Two small rollers help the driven wheels to support a floor robot, which makes 200,000 a year. Each turns freely on a fixed 2 mm steel pin, 9 mm above the floor, between cheeks 8.8 mm apart. The pocket round it is 19.6 mm long, and its roof is 10 mm above the pin.

The robot drives at 0.23 m/s and also turns on the spot. The pin cannot swivel, so the roller then skids sideways. It normally carries about 3 N, and for a moment may take the robot's whole 13 N. It must not scratch wood or vinyl, and works in dust, hair and damp without oil.

Skidding and dry running both ask for a slippery, hard-wearing plastic, so the roller is moulded in acetal and runs straight on the steel pin without a bush. At 13 N the bore sees 13/(2 × 8) = 0.8 MPa, which is low.

The diameter is 18 mm, twice the pin's height. The tread is crowned, falling 1.4 mm from the middle to each edge, so that no sharp edge digs into the floor when the roller slides sideways.

The hub is 8 mm long and leaves 0.4 mm to each cheek; only its small end faces can rub there. The bore is 2.2 mm, so a little dust does not lock it. Between hub and rim is a 2 mm web, which spares a solid middle. The rim is 1.2 mm thick at its edges and 2.8 mm beside the web, but the same all the way round, so the tread cools round. The mould parts at mid-width, where the tread touches the floor, so the rollers are tumbled until no flash can be felt there. The gate is on the web, where its stub touches neither floor nor cheek.

The part in FreeCAD (millimetres):

```python
"""Roller. z runs along the pin, which lies level in the robot; the origin is at mid-width."""

import FreeCAD as App
import Part
from FreeCAD import Vector

ROLLER_D = 18
ROLLER_W = 8
ROLLER_PIN = 2

r, half = ROLLER_D / 2, ROLLER_W / 2
bottom = Vector(r - 1.4, 0, -half + 0.3)
top = Vector(r - 1.4, 0, half - 0.3)
tread = Part.Arc(bottom, Vector(r, 0, 0), top).toShape()
side = [(r - 2.6, half - 0.3), (r - 2.9, 1), (2.8, 1), (2.5, half), (ROLLER_PIN / 2 + 0.1, half)]
points = [Vector(x, 0, z) for x, z in side] + [Vector(x, 0, -z) for x, z in side[::-1]]
outline = Part.makePolygon([top, *points, bottom])
profile = Part.Face(Part.Wire([tread, *outline.Edges]))
roller = profile.revolve(Vector(0, 0, 0), Vector(0, 0, 1), 360)

result = roller
Part.show(result)
```
